Fingers alone must tighten this nut, usually from a ladder. It presses a 2.2 mm plastic tab onto a rail, and 20,000 are needed a year.

Take the tab's outer face as datum, with the screw's axis as centre. The M6 × 1 screw stands out 11.8 mm. The tab is 20 mm wide and has a slot about 7.5 mm wide, closed 3 mm from the axis on one side and open on the other. The thread is in a bought brass insert, 8 mm long and 9 mm across, knurled, with a groove 2 mm wide and 8 mm in diameter round its middle. The screw must be able to run right through.

Normal torque is 0.6 N·m, for 300 N of clamping; a strong hand reaches 1.5 N·m and 1,040 N. Stay within 17 mm of the tab. Indoors, 0 to 50 °C, UL 94 V-0, yellow without paint.

I mould the nut round its insert in yellow V-0 ABS, so nothing is pressed in or painted afterwards.

Six lobes, 26 mm across, bring the finger force at 0.6 N·m down to 23 N a side. The grip is hollow toward the tab, with a 2 mm wall, because a solid knob would sink and cool slowly.

A 15 mm boss stands 1.5 mm proud of the grip, so it alone touches the tab. It bridges the slot and bears on about 90 mm², or 3.3 MPa at 300 N. It also leaves about 3 mm of plastic round the brass.

The insert lies flush with the outer face, open for the screw. Clamping pulls it toward the tab, so the bore narrows to 7 mm in front of it. That ledge gives 25 mm² and the groove 13 mm²; at 1,040 N they see 27 MPa. A 0.5 mm chamfer leads the screw in. The height of 11.5 mm leaves the screw's tip about flush.

The model, in CadQuery:

```python
"""Twist nut. Its own outer face lies on z = 0; the boss points to the tab, whose outer face is at z = 11.5."""

import math

import cadquery as cq

DRAFT = 1
ROOT_R = 0.6
THREAD = 6
LOBES, LOBE_CIRCLE, LOBE_R, HOLLOW_R = 6, 28, 3, 25
GRIP_H, NUT_EDGE_R = 10, 0.8
NUT_H, NUT_WALL, BOSS_D = 11.5, 2, 15  # only the boss bears on the tab
BORE_D, BORE_CHAMFER = 7, 0.5  # the ledge round the bore backs the insert, and the chamfer leads the screw in
INSERT_D, INSERT_L, GROOVE_D, GROOVE_W = 9, 8, 8, 2  # brass mould-in insert M6 x 8


def make_insert(bore=THREAD):
    """Alike at both ends. The groove holds it in the nut; the knurl on both collars keeps it from turning."""
    # The knurl is drawn smooth
    groove = (
        cq.Workplane("XY", origin=(0, 0, (INSERT_L - GROOVE_W) / 2))
        .circle(INSERT_D / 2)
        .circle(GROOVE_D / 2)
        .extrude(GROOVE_W)
    )
    return cq.Workplane("XY").circle(INSERT_D / 2).circle(bore / 2).extrude(INSERT_L).cut(groove)


tips = [
    (
        LOBE_CIRCLE / 2 * math.cos(2 * math.pi * i / LOBES),
        LOBE_CIRCLE / 2 * math.sin(2 * math.pi * i / LOBES),
    )
    for i in range(LOBES)
]
outline = cq.Workplane("XY", origin=(0, 0, GRIP_H)).moveTo(*tips[0])
for tip in tips[1:] + tips[:1]:
    outline = outline.radiusArc(tip, HOLLOW_R)
outline = outline.close().val()
grip = outline.fillet2D(LOBE_R, outline.Vertices())

nut = (
    cq.Workplane("XY", origin=(0, 0, GRIP_H))
    .add(grip)
    .toPending()
    .extrude(-GRIP_H, taper=DRAFT)
    .faces("<Z")
    .edges()
    .fillet(NUT_EDGE_R)
)
pocket = (
    cq.Workplane("XY", origin=(0, 0, GRIP_H))
    .add(grip)
    .toPending()
    .offset2D(-NUT_WALL)
    .extrude(NUT_WALL - GRIP_H, taper=DRAFT)
)
boss = (
    cq.Workplane("XY", origin=(0, 0, NUT_WALL))
    .circle(BOSS_D / 2)
    .extrude(NUT_H - NUT_WALL, taper=DRAFT)
)
nut = nut.cut(pocket).union(boss)
nut = nut.faces("|Z").faces(">Z[1]").edges().fillet(ROOT_R)
nut = (
    nut.faces(">Z")
    .workplane(origin=(0, 0, NUT_H))
    .cskHole(BORE_D, BORE_D + 2 * BORE_CHAMFER, 90)
    .cut(make_insert())
)

result = nut
```
